The top right corner of a robot's front shell needs a fixing point. The shell is 3 mm ASA and weighs about 2 kg with what is attached to it; five other screws share the load, which is mostly jolts from kerbs.

Take x forward, y to the left and z up from the floor under the middle axle. The fixed structure offers a flat lug with its top at z = 540 and an M5 nut at x = 236, y = -228. Above the lug the shell begins only at x = 264. From there its hood falls forward at 18° and turns into the side wall, whose inner face lies near y = -279, through an inside radius of 47 mm. A rubber safety strip is stuck under the hood's rear edge. It reaches from x = 258 to 272 and up to 4 mm below the shell's inner face. Nothing may show outside. The screw must be reached from above through the open lid, and the shell leaves forwards once it is out. 100 a year.

The bracket has to match a doubly curved shoulder on one side and a flat lug on the other. Sintered PA12 gives that shape without a tool, and glue keeps the outside of the shell clean.

A skin about 3 mm thick follows the shell's inside with 0.1 mm left for glue. It runs from x = 278, 6 mm clear of the rubber strip, to 325 and from the hood down to z = 515, so the joint wraps round the shoulder and does not simply peel.

From it a tab 40 mm wide and 6 mm thick reaches back over the lug, with a 5.5 mm hole for the screw. The hole is 28 mm behind the edge of the hood and 22 mm behind its rubber strip, so a driver comes straight down on it. Two 3 mm ribs stiffen the tab. They rise from its end to 40 mm at x = 278 and leave 34 mm between them for the screw's head and the tool.

CAD program (CadQuery, mm):

```python
"""Right nose bracket. Glued into the nose's shoulder. Its screw is reached with the lid open"""

import math
import cadquery as cq

HALF_W = 290
X_REAR = -444
X_SEAM = 150
X_FRONT = 422
NOSE_TAPER = 3
FRONT_BOW = 1400
FRONT_R = 95
REAR_R = 80
CREASE_R = 200
Z_TUCK = 190
Z_SEAM = 545.5
Z_TOP = 622
EDGE_R = 50
X_HOOD, HOOD_SLOPE, HOOD_R = 205, 18, 330
SKIN, GAP, GLUE = 3, 3, 0.1
Z_RIM = Z_SEAM - GAP / 2
LUG_X = 236
LUG_Y = 228
LUG_W = 40
LUG_T = 6
BASKET_T = 4
Z_LEDGE = Z_RIM - BASKET_T
CLEAR = {3: 3.4, 4: 4.5, 5: 5.5, 6: 6.6, 8: 9}


def tan(degrees):
    return math.tan(math.radians(degrees))


def slab(xs, ys, zs):
    return cq.Workplane(origin=(xs[0], ys[0], zs[0])).box(
        xs[1] - xs[0], ys[1] - ys[0], zs[1] - zs[0], centered=False
    )


def plan(inset):
    """The body's outline from above."""
    y = HALF_W - 245 * tan(NOSE_TAPER)
    x = X_FRONT - FRONT_BOW + math.sqrt(FRONT_BOW**2 - y**2)
    wire = (
        cq.Workplane()
        .moveTo(x, -y)
        .threePointArc((X_FRONT, 0), (x, y))
        .lineTo(X_SEAM, HALF_W)
        .lineTo(X_REAR, HALF_W)
        .lineTo(X_REAR, -HALF_W)
        .lineTo(X_SEAM, -HALF_W)
        .close()
        .val()
    )
    for at, radius in ((x, FRONT_R), (X_SEAM, CREASE_R), (X_REAR, REAR_R)):
        wire = wire.fillet2D(radius, [v for v in wire.Vertices() if abs(v.X - at) < 0.01])
    return cq.Workplane(obj=wire).toPending().offset2D(-inset)


def roof(inset):
    """The body's top line from the side: flat over the cargo, falling over the nose."""
    knee = X_HOOD - inset * tan(HOOD_SLOPE / 2)
    top = Z_TOP - inset
    return (
        cq.Workplane("XZ")
        .polyline([(-500, 0), (500, 0), (500, top - (500 - knee) * tan(HOOD_SLOPE)), (knee, top), (-500, top)])
        .close()
        .extrude(400, both=True)
        .edges(cq.selectors.NearestToPointSelector((knee, 0, top)))
        .fillet(HOOD_R - inset)
    )


def skin(inset):
    """The body as one solid, rounded along its top rim."""
    foot = Z_TUCK + inset
    return (
        plan(inset)
        .extrude(Z_TOP + 10 - foot)
        .translate((0, 0, foot))
        .intersect(roof(inset))
        .faces()
        .filter(lambda face: face.normalAt().z > 0.5)
        .edges()
        .filter(lambda edge: abs(edge.Center().y) > 1 or abs(edge.Center().x) > 400)
        .fillet(EDGE_R - inset)
    )


ys, xs = (LUG_Y - LUG_W / 2, LUG_Y + LUG_W / 2), (278, 325)

part = (
    slab(xs, (ys[0], 400), (Z_LEDGE - 25, Z_TOP))
    .cut(skin(2 * SKIN))
    .union(slab((LUG_X - 14, xs[0]), ys, (Z_LEDGE, Z_LEDGE + LUG_T)))
    .union(slab(xs, (ys[0], 400), (Z_LEDGE, Z_LEDGE + SKIN)))
)
for y in (ys[0], ys[1] - SKIN):
    part = part.union(
        cq.Workplane("XZ", origin=(0, y, 0))
        .polyline([
            (LUG_X - 14, Z_LEDGE),
            (xs[1], Z_LEDGE),
            (xs[1], Z_TOP),
            (xs[0], Z_TOP),
            (xs[0], Z_LEDGE + 40),
            (LUG_X - 14, Z_LEDGE + LUG_T),
        ])
        .close()
        .extrude(-SKIN)
    )
part = part.intersect(skin(SKIN + GLUE))
part = part.cut(
    cq.Workplane(origin=(LUG_X, LUG_Y, Z_LEDGE)).circle(CLEAR[5] / 2).extrude(LUG_T)
)

# drawn for the left side, mirrored to the right
result = part.mirror("XZ")
```
